Design the cross member from which a robot gripper's arms hang. Two go in each gripper, 120 a year.

Measure from its middle. On top, M5 screws hold it to the frame at −56.5 and +18.5 mm, and carry equipment plates at −128 and +104 mm. Underneath, M5 screws hold arm brackets as far out as ±142 mm. These must slide along the member when the gripper is reset, and ties for tubes must snap into its sides.

The M5 sliding nuts are 13 mm long and 10 mm wide, with the thread 4.5 mm from one end. A bracket can load its two screws, both in one slot, with a 22 N m tipping moment. The frame allows 25 mm of height and 320 mm of length. Keep it light; it moves with the robot.

Sliding fixings on top, underneath and at the sides mean a slot in every face. A catalogue aluminium profile gives that with one saw cut, whereas a milled bar would need four undercut slots. I take 6063-T6, anodised.

The section is 25 × 25 mm. Each slot is 6.2 mm wide between its 1.8 mm lips, and opens to 13 mm inside, so the 10 mm nuts bear under both lips. Four corner voids and a 4.2 mm core hole save mass. About 250 mm² of metal remains, which makes 250 × 300 × 2.7 / 1,000,000 = 0.20 kg.

The lips must hold the brackets. At worst a bracket tips across the member, about the edge of the flat underside, 11 mm from the slot's middle. Its two screws then pull with 22,000 / 11 / 2 = 1,000 N each. That puts 500 N on each lip, about 2.5 mm from its root. Spread over some 17 mm of lip, the bending stress is 6 × 500 × 2.5 / (17 × 1.8²) = 136 MPa. 6063-T6 yields at 170 MPa or more, so the lips hold, with a margin of 1.25.

The outermost nut settles the length. With its short end outward it reaches 142 + 4.5 = 146.5 mm from the middle. At 300 mm long, the member covers it with 3.5 mm to spare at each end. No holes are drilled, so both members are the same and every fixing can move.

The model, in build123d:

```python
"""Beam, drawn upright: its length runs along z, with its middle at z = 0. The four long faces are alike, so any of them can be the top."""

from build123d import *

EDGE = 0.5
PROFILE, PROFILE_R = 25, 1.5
SLOT, LIP, SLOT_DEPTH = 6.2, 1.8, 7.9
CHAMBER, CHAMBER_SIDE = 13, 4.6  # width behind the lips, and depth from the face at which its upright sides end
VOID, VOID_AT = 3.2, 9.5  # corner voids
CORE_HOLE = 4.2
BEAM_LENGTH = 300


def slot_outline():
    """The groove in the profile's +y face."""
    face = PROFILE / 2
    floor = CHAMBER / 2 - (SLOT_DEPTH - CHAMBER_SIDE)
    half = [(SLOT / 2, face), (SLOT / 2, face - LIP), (CHAMBER / 2, face - LIP), (CHAMBER / 2, face - CHAMBER_SIDE), (floor, face - SLOT_DEPTH)]
    return [(-x, y) for x, y in half] + half[::-1]


def profile_section():
    with BuildSketch() as section:
        RectangleRounded(PROFILE, PROFILE, PROFILE_R)
        with PolarLocations(0, 4):
            Polygon(*slot_outline(), align=None, mode=Mode.SUBTRACT)
        with GridLocations(2 * VOID_AT, 2 * VOID_AT, 2, 2):
            RectangleRounded(VOID, VOID, EDGE, mode=Mode.SUBTRACT)
        Circle(CORE_HOLE / 2, mode=Mode.SUBTRACT)
    return section.sketch


with BuildPart() as beam:
    extrude(profile_section(), amount=BEAM_LENGTH / 2, both=True)

result = beam.part
```
